The wheel side of a small gear motor's case is needed, 100,000 a year. Take the output axis in the joint plane as datum, x toward the motor, z toward the wheel. A 7 mm journal turns there at 100 rpm under about 5 N; its gear has 9.35 mm radius, and its collar faces the wall at z 8.05. A fixed 2 mm pin at x 11.15 ends at z 9.8, give or take 0.5. The other half brings 1.6 mm pegs, 2 mm high, at x -8.3, y ±8.3 and x 23.9, y ±9.2. Two 2 x 16 mm screws with 3.8 mm heads enter at x 23, y ±5.5 and must reach z -7.2. The motor, 20 mm across and 15 over its flats, seats at x 25.8, where its 6 mm nose reaches 1.6 mm into the case, and is held by a strap 1 mm thick with a 7 mm window at x 31.3. Brackets use 3 mm holes at x 20.6, y ±8.75.

The case carries a slow shaft under a few newtons, so the moulded ABS wall itself can be the bearing. The hole is 7.2 mm, for 0.2 mm of play, and bears over 1 mm; a chamfer takes the rest of the 1.3 mm wall. The inside is 8.2 mm deep, which leaves the collar 0.15 mm. The outline of 37 by 22.5 mm keeps about 0.5 mm between the large gear and the walls.

The fixed pin may end as far out as z 10.3, beyond the 9.5 mm face. A round spigot, 4 mm across and 1.7 mm high, covers it, with a blind hole to z 10.35.

The peg holes are 1.6 mm at their far ends and widen toward the joint with the draft, which leads the pegs in. Screw heads sit in recesses 0.7 mm deep, so the 16 mm screws end at z -7.2. Half the motor's neck and a strap lug are moulded on, with a window for the lug's lip in place of a slide. The closed end has a pierced tab.

The model, in FreeCAD:

```python
"""Outer half. Lies above the seam, and bears the output shaft and the middle pin's end."""

import math
import FreeCAD as App
import Part
from FreeCAD import Vector

DRAFT = 0.6
SLOPE = math.tan(math.radians(DRAFT))
BOX_REAR, BOX_FRONT, BOX_H, BOX_R = -11.2, 25.8, 22.5, 4
HALF_DEPTH, BOX_WALL = 9.5, 1.3
ROOM_DEPTH = HALF_DEPTH - BOX_WALL
NECK_END, NECK_R, NECK_FLAT = 37.3, 11.2, 8.6
TAB_L, TAB_W, TAB_HOLE_D = 5, 5, 2.8
TAB_T_OUTER = 2
CROSS_HOLE_D, CROSS_HOLE_AT = 3, (20.6, 8.75)  # the TT gear motor's mounting holes, 17.5 apart
BOX_SCREW_AT, BOX_SCREW_SINK = (23, 5.5), 0.7
BOX_SCREW_CLEAR_D = 2.2
BOX_SCREW_HEAD_D = 4.1
REAR_PEG_AT, FRONT_PEG_AT = (-8.3, 8.3), (23.9, 9.2)
PEG_HOLE_D = 1.6
PEG_BOSS_D = 3.6
SCREW_BOSS_D = 5.1
SPIGOT_D, SPIGOT_H = 4, 1.7
HOOK_X, HOOK_POST, HOOK_LIP, HOOK_W = 31.3, 1.8, 1.4, 6
HOOK_UNDER, HOOK_TOP = 9.8, 10.9
MODULE = 0.5
PINION_TEETH = 15
GEAR_TEETH = 30
PIN_D = 2
PIN_L = 18
PIN_OVER = 0.55  # the blind holes' room for a long pin: ISO 2338 lets this length vary by 0.5 either way
RUNNING_PLAY = 0.2
MIDDLE_X = MODULE * (PINION_TEETH + GEAR_TEETH) / 2 - RUNNING_PLAY / 2  # the load pushes the gears apart on their pins
JOURNAL_D = 7
MOTOR_R = 10
MOTOR_FLAT = 7.5
NOSE_D = 6
NOSE_L = 1.6


def mirrored_pair(x, y):
    return [(x, y), (x, -y)]


def cored_hole(diameter, depth, x, y):
    """A hole that rises from z = 0 and narrows by the draft, to its diameter at the far end."""
    return Part.makeCone(diameter / 2 + depth * SLOPE, diameter / 2, depth, Vector(x, y, 0))


def countersunk_hole(x, radius, sink_radius, depth):
    """A hole that rises from the room's roof, with a 90 degree countersink at its mouth."""
    mouth = Vector(x, 0, ROOM_DEPTH)
    hole = Part.makeCylinder(radius, depth, mouth)
    return hole.fuse(Part.makeCone(sink_radius, radius, sink_radius - radius, mouth))


def prism_xz(points, half_width):
    """A profile of (x, z) points, extruded along y to both sides."""
    corners = [Vector(x, -half_width, z) for x, z in points]
    face = Part.Face(Part.makePolygon(corners + corners[:1]))
    return face.extrude(Vector(0, 2 * half_width, 0))


def fillet_top(shape, z, radius):
    return shape.makeFillet(radius, [e for e in shape.Edges if e.CenterOfMass.z > z - 0.001])


def box_outline(inset=0.0, z=0.0):
    rear, front = BOX_REAR + inset, BOX_FRONT - inset
    side, r = BOX_H / 2 - inset, BOX_R - inset
    up = Vector(0, 0, 1)
    return Part.Wire([
        Part.makeLine(Vector(front, -side, z), Vector(front, side, z)),
        Part.makeLine(Vector(front, side, z), Vector(rear + r, side, z)),
        Part.makeCircle(r, Vector(rear + r, side - r, z), up, 90, 180),
        Part.makeLine(Vector(rear, side - r, z), Vector(rear, -side + r, z)),
        Part.makeCircle(r, Vector(rear + r, -side + r, z), up, 180, 270),
        Part.makeLine(Vector(rear + r, -side, z), Vector(front, -side, z)),
    ])


def drafted_box(inset, depth):
    return Part.makeLoft([box_outline(inset), box_outline(inset + depth * SLOPE, depth)], True, True)


def cradle(radius, flat, start, end):
    """Half of the motor's section along x, with draft on both ends."""
    half = prism_xz([(start, 0), (end, 0), (end - flat * SLOPE, flat), (start + flat * SLOPE, flat)], radius + 1)
    return half.common(Part.makeCylinder(radius, 4 * end, Vector(-2 * end, 0, 0), Vector(1, 0, 0)))


def gear_room():
    """The hollow of a half, round its corner bosses."""
    room = fillet_top(drafted_box(BOX_WALL, ROOM_DEPTH), ROOM_DEPTH, 0.5)
    for place, diameter in ((REAR_PEG_AT, PEG_BOSS_D), (FRONT_PEG_AT, SCREW_BOSS_D), (CROSS_HOLE_AT, SCREW_BOSS_D), (BOX_SCREW_AT, SCREW_BOSS_D)):
        for x, y in mirrored_pair(*place):
            room = room.cut(Part.makeCone(diameter / 2, diameter / 2 + ROOM_DEPTH * SLOPE, ROOM_DEPTH, Vector(x, y, 0)))
    return max(room.Solids, key=lambda s: s.Volume)


def half_shell(tab_thickness):
    """What both halves share, from the seam at z = 0 up: walls, neck, strap hook, tab and cross holes."""
    shell = fillet_top(drafted_box(0, HALF_DEPTH), HALF_DEPTH, 0.4)
    shell = shell.fuse(cradle(NECK_R, NECK_FLAT, BOX_FRONT - BOX_WALL, NECK_END)).removeSplitter()
    shell = shell.cut(gear_room())
    shell = shell.cut(cradle(MOTOR_R + 0.1, MOTOR_FLAT + 0.1, BOX_FRONT - MOTOR_FLAT * SLOPE, NECK_END + 1))
    shell = shell.cut(Part.makeCylinder(NOSE_D / 2 + 0.05, 2 * NOSE_L, Vector(BOX_FRONT + NOSE_L, 0, 0), Vector(-1, 0, 0)))
    # The hook's front is a ramp for the strap; its lip is moulded through a window in the neck
    hook = prism_xz([(HOOK_X, NECK_FLAT), (HOOK_X + HOOK_POST + 1, NECK_FLAT), (HOOK_X + HOOK_POST - 1, HOOK_TOP), (HOOK_X - HOOK_LIP, HOOK_TOP),
                     (HOOK_X - HOOK_LIP, HOOK_UNDER), (HOOK_X, HOOK_UNDER)], HOOK_W / 2)
    shell = shell.fuse(hook).removeSplitter()
    shell = shell.cut(hook_window())
    tab = Part.makeBox(TAB_L + 0.5, TAB_W, tab_thickness, Vector(BOX_REAR - TAB_L, -TAB_W / 2, 0))
    tab = tab.makeFillet(0.4, [e for e in tab.Edges if abs(e.CenterOfMass.z - tab_thickness / 2) < 0.001])
    tab = tab.cut(Part.makeCylinder(TAB_HOLE_D / 2, tab_thickness, Vector(BOX_REAR - TAB_L / 2, 0, 0)))
    shell = shell.fuse(tab).removeSplitter()
    for x, y in mirrored_pair(*CROSS_HOLE_AT):
        shell = shell.cut(cored_hole(CROSS_HOLE_D, HALF_DEPTH, x, y))
    return shell


def hook_window():
    length, width = HOOK_LIP + 0.3, HOOK_W + 0.6
    return Part.makeBox(length, width, HOOK_UNDER - MOTOR_FLAT + 1, Vector(HOOK_X - length, -width / 2, MOTOR_FLAT - 1))


half = half_shell(TAB_T_OUTER)
half = half.fuse(Part.makeCylinder(SPIGOT_D / 2, SPIGOT_H, Vector(MIDDLE_X, 0, HALF_DEPTH))).removeSplitter()
half = fillet_top(half, HALF_DEPTH + SPIGOT_H, 0.3)
half = half.cut(countersunk_hole(MIDDLE_X, PIN_D / 2 + 0.03, PIN_D / 2 + 0.3, PIN_L + PIN_OVER - 2 * ROOM_DEPTH))
half = half.cut(countersunk_hole(0, (JOURNAL_D + RUNNING_PLAY) / 2, JOURNAL_D / 2 + 0.4, BOX_WALL))
for x, y in mirrored_pair(*REAR_PEG_AT):
    half = half.cut(cored_hole(PEG_HOLE_D, ROOM_DEPTH, x, y))
for x, y in mirrored_pair(*FRONT_PEG_AT):
    half = half.cut(cored_hole(PEG_HOLE_D, HALF_DEPTH, x, y))
for x, y in mirrored_pair(*BOX_SCREW_AT):
    half = half.cut(cored_hole(BOX_SCREW_CLEAR_D, HALF_DEPTH, x, y))
    half = half.cut(Part.makeCylinder(BOX_SCREW_HEAD_D / 2, BOX_SCREW_SINK, Vector(x, y, HALF_DEPTH - BOX_SCREW_SINK)))

result = half.removeSplitter()
Part.show(result)
```
